Under the turret of a large robot hangs the member that ends the base joint's travel by pushing a pawl against a lug. Design that member. Depths are measured down from the turret's machined underside.

- Mounting: a socket in the iron turret, 60 mm bore, 70 mm deep, with a shoulder at its end. Nothing can be reached from above.
- A bought urethane sleeve, 40 mm bore, 56 mm outside and 32 mm long, must sit from 80 to 112 mm down and must not drop off.
- The pawl strikes the sleeve between 96 and 112 mm down, from either side.
- Side force: 49 kN at the motor's peak torque, and 75 kN in an overrun, when the pawl folds. The member must not yield at either.
- Floor dust and some grease.
- One per robot, 2,000 a year.

This is a cantilever loaded 104 mm below its root. At 75 kN the root takes 75,000 × 104 = 7.8 kN m. A solid 60 mm bar has a section modulus of 21,200 mm³, so it sees 370 MPa. That is too much for plain structural steel but safe in quenched and tempered 42CrMo4, at about 650 MPa yield.

The sleeve's 40 mm neck starts 24 mm above the force: 75,000 × 24 / 6,280 = 287 MPa.

The shank is 60.05 mm, pressed into the 60 mm socket, so it needs no screw where no tool reaches. It fills the socket's 70 mm and runs on at full diameter for 80 mm to the sleeve.

Below the neck stands a bead 41.5 mm across and 3 mm long. The urethane stretches over it and snaps home. The whole part is 185 mm long, turned from bar and blackened.

CAD program (OpenSCAD, mm):

```openscad
// Stop dog, as it hangs: z runs up from the robot's mounting face, and the turret's machined underside lies at z = 315.

$fn = 96;

J1_GEAR_FAR = 100;
BASE_TOP = 220;
J1_FACE = BASE_TOP - 5;
DOG_D = 60;
DOG_BEAD = [41.5, 3];
DOG_Z = 203;
DOG_SUNK = 70;
TURRET_Z = J1_FACE + J1_GEAR_FAR;
BUMPER_HIGH = 32;
STOP_D = 40;

lead = 0.5;
bead_r = DOG_BEAD[0] / 2;
dog_r = (DOG_D + 0.05) / 2;
start = DOG_Z - DOG_BEAD[1];
shoulder = DOG_Z + BUMPER_HIGH;
end = TURRET_Z + DOG_SUNK;

rotate_extrude()
    polygon([
        [0, start],
        // bead below the bumper
        [bead_r - lead, start],
        [bead_r, start + lead],
        [bead_r, DOG_Z],
        // neck that carries the bumper
        [STOP_D / 2, DOG_Z],
        [STOP_D / 2, shoulder],
        // shank, sunk into the turret
        [dog_r - lead, shoulder],
        [dog_r, shoulder + lead],
        [dog_r, end - lead],
        [dog_r - lead, end],
        [0, end]
    ]);
```
